Eight pouch cells stand in a battery case, one behind the other. This part lies on top of them, insulates them from what is above and carries the pack's small electrics. Positions are in mm from the case's middle, x forward and y to port.

- The case's inside at this height is 155.2 x 201.2, with corners of R12.6 aft and R20.6 forward.
- Each cell is 180 wide and has two upright tabs, 36 wide, at y = ±46. The first cell's tabs are at x = -61.5, the last one's at 43.5. The latter move 12 forward as the cells swell.
- On top stand a management unit of 100 x 48 at (8, 0) and a fuse holder of 52 x 16 at (24, 89).
- Two foam pads of 48 x 14, at (-3, ±73), press it down with about 120 N in all.
- It must resist flame. 150 a year.

The cap is a flat insulator with openings, so I rout it from 2 mm ABS V0 sheet, which resists flame. It must not be cut by laser: ABS melts at the edges and gives off hydrogen cyanide, and the usual brominated flame retardant adds corrosive acid fumes. The windows' corners of R2 suit a 3 mm cutter. The edges are deburred, as the cap lies on the pouches.

The outline is 154.2 x 200.2 mm, 0.5 mm inside the case all round. It follows the case's unequal corners, so it can't be laid in the wrong way round.

Two windows of 128 x 39 mm let the tabs through. They leave 1.5 mm beside each tab. In length they run from x = -70 to 58 mm, so the last tabs still have 2.5 mm in front of them when the cells are fully swollen.

What remains are three strips along the stack. The middle one is 53 mm wide and takes the 48 mm management unit. Those at the sides are nearly 35 mm wide. They rest on the cells' shoulders under the foam pads, so the 120 N goes straight down, and the port one also takes the fuse holder.

The model, in OpenSCAD:

```openscad
// Cell cap. Lies on the cells' shoulders, and carries management unit and fuse. The tabs move in its windows as the cells swell.

$fn = 96;

PANEL_T = 3;
CELL_T = 15;
CELL_H = 130;
CELLS = 8;
STACK_X = -9;
SWELL = 12;
TAB_Y = 46;
TAB_W = 36;
CASE_L = 162;
CASE_W = 208;
CASE_H = 162;
CASE_R = [16, 24];  // rounder forward than aft, so that it seats one way round only
CASE_WALL = 2;
CASE_FLOOR = 2.2;
CASE_DRAFT = 3;
CAP_T = 2;
SIDES = [1, -1];  // port, starboard
CELL_Z = CASE_FLOOR + PANEL_T;
STACK_TOP = CELL_Z + CELL_H;
STACK_LENGTH = CELLS * CELL_T;

// The battery case's mouth, grown all round.
module pack_outline(grow, radii = CASE_R) {
    hull()
        for (i = [0, 1], side = SIDES) {
            r = radii[i] + grow;
            translate([(2 * i - 1) * (CASE_L / 2 + grow - r), side * (CASE_W / 2 + grow - r)])
                circle(r);
        }
}

module rounded_rectangle(length, width, radius) {
    offset(r = radius)
        square([length - 2 * radius, width - 2 * radius], center = true);
}

// How far the case's wall lies outside its mouth at z, depth under its skin.
function case_side(z, depth) = (z - CASE_H) * tan(CASE_DRAFT) - depth;

linear_extrude(CAP_T)
    difference() {
        pack_outline(case_side(STACK_TOP, CASE_WALL + 0.5));
        for (side = SIDES)
            translate([STACK_X + SWELL / 4, side * TAB_Y])
                rounded_rectangle(STACK_LENGTH + SWELL - 4, TAB_W + 3, 2);
    }
```
